A lifting bucket carries its own electrical cabinet, and we need its body: back, roof and floor in one. Twelve a year.

It bolts to a flat steel plate on the bucket, 800 wide and 500 high and 12 mm thick, reached only from inside the cabinet. Flat end walls get welded on left and right. A mounting plate 680 wide and 430 high goes in through the front, then its devices, which reach 143 mm from the back. The door carries push buttons that stick 45 mm inward, and its foam gasket needs a flat rim to press on.

When the bucket is raised, a crossbar passes 340 mm in front of the steel plate; door and buttons take 36 mm of that. Contents weigh 25 kg. A vibrator shakes it, and hoses wash it daily.

Water decides the shape: roof, back and floor are one 3 mm sheet with no seam between them. S235 folds easily, and four bends on the press brake make a C, 800 wide, 500 high and 250 deep. That depth leaves about 70 mm between the devices and the buttons for wiring, and stays clear of the crossbar.

The first two bends turn lips 32 mm deep along the roof's and floor's front edges; after the deep bends, the back would strike the press brake's punch. The lips stiffen the opening and give the gasket its flat rim. The opening between them is 436 mm high, so the 430 mm mounting plate just passes.

Four 11 mm holes for M10 bolts go through the back, 750 apart across and 390 in height. They lie outside the 680 mm mounting plate, so a spanner reaches them with the devices in place.

The part in build123d (millimetres):

```python
"""Shell of the bucket's cabinet. x runs forward from the back's outer face; y runs up and z across, both from the middle."""

import math
from build123d import *

Z = Vector(0, 0, 1)
CLEAR = {4: 4.5, 5: 5.5, 6: 7, 8: 9, 10: 11, 12: 13.5, 14: 15.5, 16: 17.5, 20: 22, 24: 26}
SHEET = 3
LIP = 32
ENTRY_Z = 68
ENTRY_PITCH = 36
LANE = 42
PANEL_HOLE = 22.5  # IEC 60947-5-1
DEVICES = {"Main breaker": (105, 165, 90), "Main contactor": (75, 125, 130), "Power supply": (65, 125, 115), "PLC": (160, 100, 80),
           "Safety relay": (45, 100, 115), "Radio receiver": (150, 100, 60), "Branch breakers": (216, 90, 75), "Gantry inverter": (170, 320, 200), "Carriage inverter": (90, 190, 150),
           "Screw inverter": (190, 300, 170), "Starter bank": (660, 110, 110), "Remote IO": (150, 100, 75), "Motor starter": (90, 110, 110),
           "Weighing transmitter": (45, 100, 110), "Tilt sensor": (60, 60, 40), "Long terminal strip": (50, 490, 70), "Short terminal strip": (50, 170, 70)}


class Cabinet:
    """entries: cable diameters. rows: (piece, x, 1 above or -1 below the wiring lane). wires: (from, to, diameter), the terminal strip being 0."""

    def __init__(self, w, h, d, entries, strip, lane, rows, wires):
        self.w, self.h, self.d, self.entries, self.lane, self.wires = w, h, d, entries, lane, wires
        self.devices = [(strip, w / 2 - 130, 0)] + [(piece, x, lane + side * (LANE + DEVICES[piece][1] / 2)) for piece, x, side in rows]


MAIN = Cabinet(1300, 620, 380, (28, 28, 20, 14, 14, 8, 8, 8, 8, 8, 8, 10), "Long terminal strip", -105,
               [("Main breaker", 410, 1), ("Main contactor", 310, 1), ("Main contactor", 225, 1), ("Branch breakers", 70, 1), ("Gantry inverter", -150, 1),
                ("Safety relay", -280, 1), ("Power supply", -345, 1), ("PLC", -470, 1), ("Radio receiver", -445, -1)],
               [(3, 4, 14), (2, 3, 14), (4, 1, 6), (8, 9, 6), (9, 6, 6), (8, 5, 6), (7, 4, 6), (4, 5, 10),
                (0, 8, 8), (0, 1, 14), (8, 7, 6), (3, 6, 6), (0, 6, 6), (0, 5, 10), (0, 4, 14), (1, 2, 14), (6, 2, 6), (7, 6, 6), (5, 0, 6)])
BUCKET = Cabinet(800, 500, 250, (16, 12, 10, 6), "Short terminal strip", -30,
                 [("Motor starter", 140, 1), ("Motor starter", 20, 1), ("Power supply", -90, 1), ("Remote IO", -230, 1), ("Tilt sensor", -100, -1)],
                 [(2, 4, 6), (4, 3, 6), (0, 3, 6), (0, 2, 8), (0, 1, 8), (5, 4, 6), (0, 4, 6), (1, 4, 6)])
UNDER_MAIN = {"Aerial": (-445, 200), "Sounder": (-560, 280)}  # x and z in the main cabinet's floor


def four(across, up, centre=(0, 0)):
    return [(centre[0] + a * across / 2, centre[1] + b * up / 2) for a, b in ((-1, -1), (1, -1), (1, 1), (-1, 1))]


def rod(d, start, end, mode=Mode.ADD):
    run = Vector(end) - Vector(start)
    with Locations(Plane(start, z_dir=run)):
        Cylinder(d / 2, run.length, align=(Align.CENTER, Align.CENTER, Align.MIN), mode=mode)


def bore(d, start, end):
    rod(d, start, end, Mode.SUBTRACT)


def bend_radius(t):
    return 2.5 * t if t > 3 else 1.5 * t


def folded(path, t, width):
    """Sheet whose middle follows the path, bent at each corner; its width lies about z = 0."""
    with BuildSketch(Plane.XY.offset(-width / 2), mode=Mode.PRIVATE) as sketch:
        corners = [Vector(p) for p in path]
        lefts = [Z.cross(b - a).normalized() for a, b in zip(corners, corners[1:])]
        mitres = [(a + b) * (t / 2 / (1 + a.dot(b))) for a, b in zip([lefts[0], *lefts], [*lefts, lefts[-1]])]
        Polygon(*[p + m for p, m in zip(corners, mitres)], *[p - m for p, m in zip(corners, mitres)][::-1], align=None)
        for k in range(1, len(corners) - 1):
            inward = mitres[k] * math.copysign(1, lefts[k - 1].cross(lefts[k]).Z)
            for spot, radius in ((corners[k] + inward, bend_radius(t)), (corners[k] - inward, bend_radius(t) + t)):
                fillet(sketch.vertices().sort_by_distance(spot)[0], radius)
    extrude(sketch.sketch, amount=width, dir=Z)


def cabinet_bolts(box):
    return four(box.w - 50, box.h - 110)


def entries(box):
    """(z, y, diameter) of each cable's way through the side wall."""
    return [(ENTRY_Z, ENTRY_PITCH * ((len(box.entries) - 1) / 2 - k), d) for k, d in enumerate(box.entries)]


def shell_path(box):
    half = [(SHEET / 2, box.h / 2 - SHEET / 2), (box.d - SHEET / 2, box.h / 2 - SHEET / 2), (box.d - SHEET / 2, box.h / 2 - LIP)]
    return [(z, -y) for z, y in half[::-1]] + half


box = BUCKET

with BuildPart() as shell:
    folded(shell_path(box), SHEET, box.w)
    for x, y in cabinet_bolts(box):
        bore(CLEAR[10], (0, y, x), (SHEET, y, x))
    if box is MAIN:
        for x, z in UNDER_MAIN.values():
            bore(PANEL_HOLE, (z, -box.h / 2, -x), (z, SHEET - box.h / 2, -x))

result = shell.part
```
